The amplifier of a small servo sits on top of its motor. This part carries the amplifier board, takes up to 10 W from it into the motor body, and forms the lower half of the enclosure. Datum: the body's flat top; distances run back from the motor's mounting face and sideways from the middle, in mm.

- Body top: from 10 to 40, about 32 wide. M2.5 threads at 13.5 and 36.5, ±14. Two 2 mm pins stand 5 high at 32, ±14, and should also locate the board.
- Board: 1.2 thick, M2 screws at 20.5 and 42.5, ±15. Its hot area, 22 × 20 centred at 33.5, needs a 1 mm soft pad squeezed by about 15%.
- Cover: joint 11.85 above the datum, outline from 2.9 to 58.6 and 56.8 wide. Pegs of 3.5 diameter, 4 long, 3.4 in from the edges at each corner. M2.5 screws at 17.4 and 43.4, ±23.2.
- Plugs come up at 8.7 (9 × 3.6) and at 50.5 (7.6 × 2.2).
- 10,000 a year.

Heat must pass and the shape is an open box, so it is die-cast in A380. Through the 2.45 mm of metal under the hot area, which overlaps the body by 17.5 × 20 mm, 10 W × 0.00245 m / (96 W/m K × 0.00035 m²) costs only 0.7 K. The joint to the body matters more, so the underside is milled flat.

Four bosses 1.3 mm high carry the board. A pedestal under the hot area is 0.45 mm high, which leaves 0.85 mm for the 1 mm pad: the squeeze is set by metal, not by the screws' torque. At that height the body's pins still pass right through the board.

The floor's own screws are countersunk, so they stay under the board. Walls are 1.5 mm at the joint, and their inner corners locate the cover's pegs with 0.15 mm of play. Bosses for the cover's screws grow out of the side walls.

Two windows, 6 × 12 and 7 × 12 mm, pass the plugs. Their lower edges are broken by 0.4 mm to spare the leads.

CAD program (build123d, mm):

```python
"""Drive tray."""

import functools
import math
from build123d import *

FRAME = 57.15
DRAFT_OUT = 1.5
DRAFT_IN = 2
STOCK = 0.5  # on cast faces that are machined
BOX_FRONT, BOX_REAR, BOX_W = -2.9, -58.6, 56.8
BOX_CORNER, FRONT_CORNER = 3.4, 2.1
BOX_X, BOX_L = (BOX_FRONT + BOX_REAR) / 2, BOX_FRONT - BOX_REAR
WALL, FLOOR_T = 1.5, 2
SEAM_Z = 69
INNER_EDGE = 0.8
COVER_SCREW_X, COVER_SCREW_Y = (-17.4, -43.4), 23.2
TRAY_BOSS_D = 5
TRAY_THREAD_L = 5
PAD_GAP = 0.85
PAD_SIZE = (22, 20)
PAD_X = -33.5
TRAY_SCREW_X, BOX_DOWEL_X, TRAY_SCREW_Y = (-13.5, -36.5), -32, 14  # they hold the tray on the body, metal on metal
TRAY_DOWEL_HOLE = 2.05
BOARD_SCREWS = [(x, side * 15) for x in (-20.5, -42.5) for side in (-1, 1)]
BOARD_BOSS_D, BOARD_BOSS_H = 5, 1.3
PAD_PLAY, WINDOW_R, WINDOW_BREAK = 0.5, 1.5, 0.4
PHASE_WINDOW_X, PHASE_WINDOW = -8.7, (6, 12)  # the motor plug and its leads come up here
FEEDBACK_X = -50.5
FEEDBACK_WINDOW = (7, 12)
METRIC = {2: (0.4, 2.4, 3.8, 2, 1.5), 2.5: (0.45, 2.9, 4.5, 2.5, 2), 3: (0.5, 3.4, 5.5, 3, 2.5)}
TINY = 2
SMALL = 2.5
SUNK_HEAD_D = 5.6
SUNK_UNDER = 0.1
DRILL_POINT = 140


def slope(height, degrees):
    return height * math.tan(math.radians(degrees))


TRAY_SCREWS = [(x, side * TRAY_SCREW_Y) for x in TRAY_SCREW_X for side in (-1, 1)]
BOX_DOWELS = [(BOX_DOWEL_X, side * TRAY_SCREW_Y) for side in (-1, 1)]
COVER_SCREWS = [(x, side * COVER_SCREW_Y) for x in COVER_SCREW_X for side in (-1, 1)]
WINDOWS = [(PHASE_WINDOW_X, PHASE_WINDOW), (FEEDBACK_X, FEEDBACK_WINDOW)]


def half_section(points):
    """A closed (radius, z) outline, to be revolved about z."""
    with BuildSketch(Plane.XZ) as section:
        with BuildLine():
            Polyline(*points, close=True)
        make_face()
    return section.sketch


def tap_drill_depth(d, thread_l):
    return thread_l + 1.6 * METRIC[d][0]


def blind_thread(d, thread_l):
    """What drill and tap take out of a blind hole, from z = 0 down."""
    core, deep = (d - METRIC[d][0]) / 2, tap_drill_depth(d, thread_l)
    with BuildPart() as hole:
        revolve(half_section([(0, 0), (d / 2 + 0.2, 0), (d / 2, -0.2), (d / 2, -thread_l), (core, -thread_l), (core, -deep),
                              (0, -deep - slope(core, 90 - DRILL_POINT / 2))]), Axis.Z)
    return hole.part


def level_faces(builder, z):
    return builder.faces().filter_by(Plane.XY).filter_by_position(Axis.Z, z - 0.01, z + 0.01)


def box_outline():
    """The controller box at its seam."""
    with BuildSketch() as outline:
        with Locations((BOX_X, 0)):
            Rectangle(BOX_L, BOX_W)
        fillet(outline.vertices().group_by(Axis.X)[0], BOX_CORNER)
        fillet(outline.vertices().group_by(Axis.X)[-1], FRONT_CORNER)
    return outline.sketch


def box_inside(wall=WALL):
    with BuildSketch() as outline:
        with Locations((BOX_X, 0)):
            RectangleRounded(BOX_L - 2 * wall, BOX_W - 2 * wall, BOX_CORNER - wall)
    return outline.sketch


def side_bosses(d):
    """At each cover screw, a round-ended boss that runs out through the side wall."""
    reach = BOX_W / 2 - COVER_SCREW_Y + d
    with BuildSketch() as bosses:
        with Locations(*[(x, y + math.copysign(reach / 2, y)) for x, y in COVER_SCREWS]):
            SlotCenterToCenter(reach, d, rotation=90)
    return bosses.sketch


@functools.cache
def tray_casting():
    """The amplifier's heat sink and the lower half of the box; z = 0 is the seam."""
    deep = SEAM_Z - FRAME
    with BuildPart() as casting:
        extrude(box_outline(), amount=-deep - STOCK, taper=DRAFT_OUT)
        fillet(casting.faces().sort_by(Axis.Z)[0].edges(), 1)
        with BuildSketch() as room:
            add(box_inside())
            add(side_bosses(TRAY_BOSS_D), mode=Mode.SUBTRACT)
            fillet([v for v in room.vertices() if abs(v.Y) > BOX_W / 2 - WALL - 0.01 and abs(v.X - BOX_X) < BOX_L / 2 - 2 * BOX_CORNER], 1.4)
        extrude(amount=FLOOR_T - deep, taper=DRAFT_IN, mode=Mode.SUBTRACT)
        floor = Plane.XY.offset(FLOOR_T - deep)
        fillet(level_faces(casting, FLOOR_T - deep).edges(), INNER_EDGE)
        with BuildSketch(floor):  # the thermal pad lies on this pedestal
            with Locations((PAD_X, 0)):
                RectangleRounded(PAD_SIZE[0] + 2 * PAD_PLAY, PAD_SIZE[1] + 2 * PAD_PLAY, 2)
        extrude(amount=BOARD_BOSS_H - PAD_GAP, taper=10)
        with BuildSketch(floor):  # they set the squeeze of the pad
            with Locations(*BOARD_SCREWS):
                Circle(BOARD_BOSS_D / 2)
        extrude(amount=BOARD_BOSS_H, taper=10)
        with BuildSketch(floor):
            for x, size in WINDOWS:
                with Locations((x, 0)):
                    RectangleRounded(*size, WINDOW_R)
        extrude(amount=-FLOOR_T - STOCK, taper=DRAFT_IN, mode=Mode.SUBTRACT)
    return casting.part


floor = FRAME + FLOOR_T - SEAM_Z
with BuildPart() as tray:
    add(tray_casting())
    split(bisect_by=Plane.XY.offset(FRAME - SEAM_Z))  # milled flat, to lie on the body
    windows = level_faces(tray, FRAME - SEAM_Z)[0].inner_wires().sort_by(SortBy.LENGTH)[-len(WINDOWS):]
    chamfer([edge for window in windows for edge in window.edges()], WINDOW_BREAK)  # no sharp edge beside the leads
    with Locations(*COVER_SCREWS):
        add(blind_thread(SMALL, TRAY_THREAD_L), mode=Mode.SUBTRACT)
    with Locations(*[(x, y, floor) for x, y in TRAY_SCREWS]):
        CounterSinkHole(METRIC[SMALL][1] / 2, SUNK_HEAD_D / 2 + SUNK_UNDER, FLOOR_T, 90)
    with Locations(*BOX_DOWELS):
        Hole(TRAY_DOWEL_HOLE / 2)
    with Locations(*BOARD_SCREWS):
        Hole(TINY / 2)

result = tray.part
```
